The dome on top of a research quadcopter has a round opening, 132 mm across, in a flat top that extends to about 161 mm across. Design its cover. Eight pilot holes, 2.3 mm wide and 10 mm deep, lie on a 146 mm circle, the first at 15 degrees, for 2.9 x 13 mm tapping screws with heads 5.5 mm across and 2.4 mm high. A satellite receiver with compass sits below and must see the sky through the cover. It carries no load beyond handling and air flow, flies in dry weather, and is needed 12 times a year.

The receiver rules out metal and carbon, so the cover is sintered from black PA12, which lets the signal through. Twelve a year would not justify a mould.

A spigot 131.4 mm across drops 3 mm into the 132 mm opening and centres the cover, with 0.3 mm of play all round. The rim is 160 mm across, just inside the edge of the flat top, and 8 mm high with a 6 mm outer radius. Counterbores leave 4.5 mm under each screw head. The heads then sit 1.1 mm below the surface, and 8.5 mm of thread enters the 10 mm pilot holes.

Inside the rim the panel is only 2 mm thick, since nothing presses on it. A crown 54 mm across stands on the panel, with six spokes and six openings through its wall.

CAD program (build123d, mm):

```python
"""Dome cap."""

import math
from build123d import *

M3 = 3.4
DOME_MOUTH = 66
LID_R, LID_H, LID_PANEL, LID_SCREW_R, LID_SCREWS, LID_SEAT = 80, 8, 6.5, 73, 8, 4.5
CROWN_R, CROWN_H, CROWN_BARS = 27, 18, 6


def polar(radius, angle):
    return radius * math.cos(math.radians(angle)), radius * math.sin(math.radians(angle))


LID_HOLES = [polar(LID_SCREW_R, 15 + 360 / LID_SCREWS * k) for k in range(LID_SCREWS)]

spigot = DOME_MOUTH - 0.3
with BuildPart() as cap:
    with BuildSketch(Plane.XZ) as section:
        Polygon((0, LID_PANEL - 2), (spigot - 2, LID_PANEL - 2), (spigot - 2, -3), (spigot, -3), (spigot, 0), (LID_R, 0), (LID_R, LID_H),
                (spigot + 1, LID_H), (spigot - 2, LID_PANEL), (0, LID_PANEL), align=None)
        fillet([v for v in section.vertices() if v.X > LID_R - 1 and v.Y > 1], 6)
    revolve(axis=Axis.Z)
    with BuildSketch(Plane.XY.offset(LID_PANEL)):  # the crown
        Circle(CROWN_R)
        Circle(CROWN_R - 4, mode=Mode.SUBTRACT)
        with PolarLocations(0, CROWN_BARS):
            Rectangle(CROWN_R - 2, 2.5, align=(Align.MIN, Align.CENTER))
    extrude(amount=CROWN_H - LID_PANEL)
    with Locations((0, 0, (CROWN_H + LID_PANEL) / 2 - 0.5)):
        with PolarLocations(CROWN_R - 2, CROWN_BARS, 180 / CROWN_BARS):
            Box(10, 15, 6.5, mode=Mode.SUBTRACT)
    with Locations(*[(x, y, LID_H) for x, y in LID_HOLES]):
        CounterBoreHole(M3 / 2, 3.1, LID_H - LID_SEAT)

result = cap.part
```
